- Bends a slack middle or ring finger by air pressure, from a rest curve of 29° through a further 160°, and springs back when vented.
- Datum: the rear end of its sole, on the finger's back; stations run along the sole toward the tip.
- Finger: knuckle at 19 mm, fingertip at 109 mm, carrying 0.1 kg. Neighbouring actuators are 21 mm away, centre to centre.
- Two straps of fixed length run beside the finger, about 8 mm below the sole. They take the thrust through mesh strips 8 mm long, centred at 6.25 and 106.25 mm in the sole.
- Cloth bands, 0.5 mm thick, hold it down on the finger. Most are pleated into the grooves and bear on the ribs, with up to 12 N each.
- Air fitting at the rear, 8 mm above the sole: a 6 mm stem with a 6.6 mm barb that hooks 11.4 mm from its flange. A collar, 4 mm long with an 8.8 mm bore, and a cable tie with a head 4 mm wide squeeze the neck onto the stem.
- An end piece, 9 mm across, sits 1.5 mm deep in the front wall, also 8 mm up.
- Air: 1.8 bar, 2.0 at most; 20,000 curls.
- 60 a year.

At full curl the finger's back grows by 8 mm × 2.79 rad = 22 mm, so the sole must stretch as well as the crown. That calls for a bellows: nine D-shaped chambers at 12.5 mm pitch, 19 mm wide and high, with grooves all round, 1.9 mm wide at the crown and 4.3 mm at the sole.

Only a 7 mm rib with a 2.5 mm passage joins two chambers. The webs are 1.5 mm thick and dished by 22°; they flip under pressure and spring back. A hoop in each chamber limits ballooning. I estimate 23 N of thrust, so 23 N × 16 mm gives 0.37 N m at rest, against 0.98 N × 90 mm = 0.09. The silicone takes more as the finger curls: at full curl I estimate that 0.125 N m is left, where the load asks 0.055 and the slack finger in its glove 0.04. The margin there is 0.125 / 0.095 = 1.3.

It is cast whole in Shore 60 A silicone round soluble cores, because no solid core would leave through the neck and a glued seam would cross every groove. The neck's 5.6 mm bore stretches 18% over the barb, which hooks behind the 3 mm end wall.

The model, in build123d:

```python
"""Long actuator."""

import functools
import math
from typing import NamedTuple
from build123d import *

ACT_W, ACT_H, HEEL_R = 19, 19, 3.5
GROOVE, SHOULDER_R, INLET_R, TIP_R = 1.5, 2.5, 2, 3  # a groove runs all round, so that the sole stretches too
AIR_Z = 8  # neck, passage and nose lie on one line, below the middle, so that the crown grows most and a bare actuator curls
PASSAGE_D, RIB_D, ROOT_R = 2.5, 7, 0.8  # only a hollow rib links two chambers
WEB_T, DISH = 1.5, 22  # the webs at a groove are dished by so many degrees; they turn inside out with little strain, and are the return spring
HOOP_W, HOOP_BORE = 2.4, 9  # a hoop inside each chamber keeps it from ballooning
END_T, ROOM_R = 3, 0.8
ANCHOR_L, ANCHOR_LEG, MESH_T = 8, 4, 0.25  # open mesh, cast into each end chamber's sole; its legs lap the straps beside the finger and pass them the thrust, 23 N at most
NECK_D, NECK_L = 9, 8.2
NECK_BORE = 5.6  # as moulded; it stretches over the fitting's stem
NOSE_D, NOSE_L, NOSE_R = 9, 5.4, 2
NOSE_SUNK, NOSE_SOCKET = 1.5, 3  # the nose is cast first; its socket carries the far end of the core's rod
JOINT_SHARE = 0.4  # a digit's joints lie this share of its depth under its back


class Digit(NamedTuple):
    chambers: int
    pitch: float
    curve: float  # degrees from the inlet to the tip, at rest
    inlet: tuple  # the middle of the sole's rear edge
    spread: float  # toward the thumb
    dip: float  # toward the table
    roll: float  # the crown leans toward the thumb; an actuator lies square on its digit and curls in its own middle plane
    travel: float  # degrees of curl
    joint: int  # the groove, counted from the inlet, that lies between a finger's two outer joints
    depth: float  # of the gloved digit, under the sole
    skin: float = 1.5  # of crown, sides and sole; the thumb's is thicker, so that it closes after the fingers

    @property
    def length(self):
        return self.chambers * self.pitch

    @property
    def radius(self):
        return self.length / math.radians(self.curve)

    @property
    def joint_z(self):
        return -JOINT_SHARE * self.depth


LONG = (9, 12.5, 29)  # the middle and the ring finger share one mould
DIGITS = {
    "thumb": Digit(6, 11.5, 51, (-34.5, 50.5, 60), 46, 22, 17, 90, 4, 21, 1.9),
    "index": Digit(9, 12, 33, (-45.5, 22.6, 73), 8, -4, 8, 160, 6, 19.5),
    "middle": Digit(*LONG, (-52, 1.9, 74), 3.5, -4, 8, 160, 6, 20),
    "ring": Digit(*LONG, (-48, -19.3, 73.5), 2, -4, 8, 160, 6, 19),
    "little": Digit(7, 12, 17, (-52.5, -40.3, 71.5), -2.5, -4, 7, 140, 5, 17.5),
}
FOLD_R = 0.5
MIN_Z = (Align.CENTER, Align.CENTER, Align.MIN)


def station(d, s):
    """The place s along an actuator's sole, x toward the tip and z toward the crown. The piece's origin is the groove at the joint, here 75 mm from the sole's rear end."""
    return Pos(0, 0, -d.radius) * Rot(0, math.degrees((s - d.joint * d.pitch) / d.radius), 0) * Pos(0, 0, d.radius)


def neck_root(d):
    """The middle of the neck, on the first chamber's inlet face."""
    return station(d, GROOVE / 2) * Pos(0, 0, AIR_Z)


def nose_root(d):
    """The middle of the nose, on the last chamber's end face, z outward."""
    return station(d, d.length - GROOVE / 2) * Pos(0, 0, AIR_Z) * Rot(0, 90, 0)


def d_section(width, low, high, heel=0):
    """A flat-bottomed arch across x."""
    with BuildSketch(Plane.YZ) as section:
        with BuildLine():
            spring = high - width / 2
            Polyline((width / 2, spring), (width / 2, low), (-width / 2, low), (-width / 2, spring))
            ThreePointArc((-width / 2, spring), (0, high), (width / 2, spring))
        make_face()
        if heel:
            fillet(vertices().group_by(Axis.Y)[0], heel)
    return section.sketch


def dish(inside):
    """What a groove takes from the chamber that lies toward +x, about its rib; inside, the web too."""
    rib, rim, slope = RIB_D / 2, ACT_H - AIR_Z - SHOULDER_R, math.tan(math.radians(DISH))
    at_rim = GROOVE / 2 + inside * WEB_T * math.hypot(1, slope)
    root = at_rim + (rim - rib) * slope
    hub = [(root, 0)] if inside else [(0, 0), (0, rib)]
    with BuildPart() as part:
        with BuildSketch():
            Polygon((-ACT_W, 0), *hub, (root, rib), (at_rim - rim * slope, 2 * rim), (-ACT_W, 2 * rim), align=None)
            fillet(vertices().sort_by_distance((root, rib))[0], ROOT_R)
        revolve(axis=Axis.X)
    return part.part


@functools.cache
def chamber(d, rear_end, front_end, inside):
    """A chamber, or the room in it, about its own middle. Each side is a web, or an end wall of the actuator."""
    skin = d.skin * inside
    arch = d_section(ACT_W - 2 * skin, skin, ACT_H - skin, HEEL_R - skin / 2)
    middle, web = station(d, 0).inverse(), dish(inside)
    with BuildPart() as part:
        extrude(arch, d.pitch, both=True)
        for side, end, end_r in ((-1, rear_end, INLET_R), (1, front_end, TIP_R)):
            groove = middle * station(d, side * (d.pitch - GROOVE * end) / 2) * Pos(0, 0, AIR_Z) * Rot(0, 0, 90 + 90 * side)
            if end:
                split(bisect_by=Plane(groove * Pos(END_T * inside, 0, 0) * Rot(0, 90, 0)))
            else:
                add(groove * Rot(-90, 0, 0) * web, mode=Mode.SUBTRACT)
            flanks = [face for face in part.faces() if face.bounding_box().min.X < 0 < face.bounding_box().max.X]
            rim = [edge for face in flanks for edge in face.edges() if all(side * corner.X > 0 for corner in edge.vertices())]
            fillet(rim, ROOM_R if inside else end_r if end else SHOULDER_R)
        if inside:
            with BuildSketch(Plane.YZ):
                with Locations((0, AIR_Z)):
                    Circle(ACT_H)
                    Circle(HOOP_BORE / 2, mode=Mode.SUBTRACT)
            extrude(amount=HOOP_W / 2, both=True, mode=Mode.SUBTRACT)
    return part.part


def chambers(d, inside):
    return [station(d, (i + 0.5) * d.pitch) * chamber(d, i == 0, i == d.chambers - 1, inside) for i in range(d.chambers)]


def nose(socket=0):
    with BuildPart() as part:
        with Locations((0, 0, -NOSE_SUNK)):
            Cylinder(NOSE_D / 2, NOSE_SUNK + NOSE_L, align=MIN_Z)
        fillet(part.edges().sort_by(Axis.Z)[-1], NOSE_R)
        if socket:
            with Locations((0, 0, -NOSE_SUNK)):
                Cylinder(PASSAGE_D / 2, socket, align=MIN_Z, mode=Mode.SUBTRACT)
    return part.part


def anchor_path():
    """The middle of the mesh across x: up one leg, across the sole and down the other."""
    y = (ACT_W - MESH_T) / 2
    with BuildLine(Plane.YZ) as path:
        FilletPolyline((y, -ANCHOR_LEG), (y, MESH_T / 2), (-y, MESH_T / 2), (-y, -ANCHOR_LEG), radius=FOLD_R + MESH_T / 2)
    return path.wire()


def make_anchor():
    path = anchor_path()
    with BuildPart() as part:
        with BuildSketch(Plane.XY.offset(-ANCHOR_LEG)):
            with Locations((0, (ACT_W - MESH_T) / 2)):
                Rectangle(ANCHOR_L, MESH_T)
        sweep(path=path)
    return part.part


def anchor_places(d):
    return [station(d, s) for s in (d.pitch / 2, d.length - d.pitch / 2)]


def actuator_outside(d):
    """All that the mould encloses, but for the nose and the anchors' edges."""
    row = chambers(d, False)
    with BuildPart() as part:
        add(row)
        with Locations(neck_root(d) * Rot(0, -90, 0)):
            Cylinder(NECK_D / 2, NECK_L, align=MIN_Z)
    return part.part


def neck_bore(d, beyond):
    """From the first chamber's room to beyond the neck's mouth"""
    with BuildPart() as part:
        with Locations(neck_root(d) * Pos(END_T + ROOM_R, 0, 0) * Rot(0, -90, 0)):
            Cylinder(NECK_BORE / 2, END_T + ROOM_R + NECK_L + beyond, align=MIN_Z)
    return part.part


def passage(d):
    """Through every rib, and into the nose's socket"""
    with BuildSketch(Plane.YZ) as bore:
        with Locations((0, AIR_Z)):
            Circle(PASSAGE_D / 2)
    with BuildPart() as part:
        revolve(station(d, d.pitch / 2) * bore.sketch, Axis((0, 0, -d.radius), (0, 1, 0)), d.curve * (d.chambers - 1) / d.chambers)
        with Locations(nose_root(d) * Pos(0, 0, -END_T - ROOM_R)):
            Cylinder(PASSAGE_D / 2, END_T + ROOM_R - NOSE_SUNK + NOSE_SOCKET, align=MIN_Z)
    return part.solids()


def actuator_room(d, beyond=1):
    """The air space"""
    hollows = [*chambers(d, True), *passage(d), neck_bore(d, beyond)]
    with BuildPart() as part:
        add(hollows)
    return part.part


name = "middle"

d = DIGITS[name]
outside, hollows = actuator_outside(d), (actuator_room(d), *(place * make_anchor() for place in anchor_places(d)), nose_root(d) * nose())
with BuildPart() as part:
    add(outside)
    for hollow in hollows:
        add(hollow, mode=Mode.SUBTRACT)

result = part.part
```
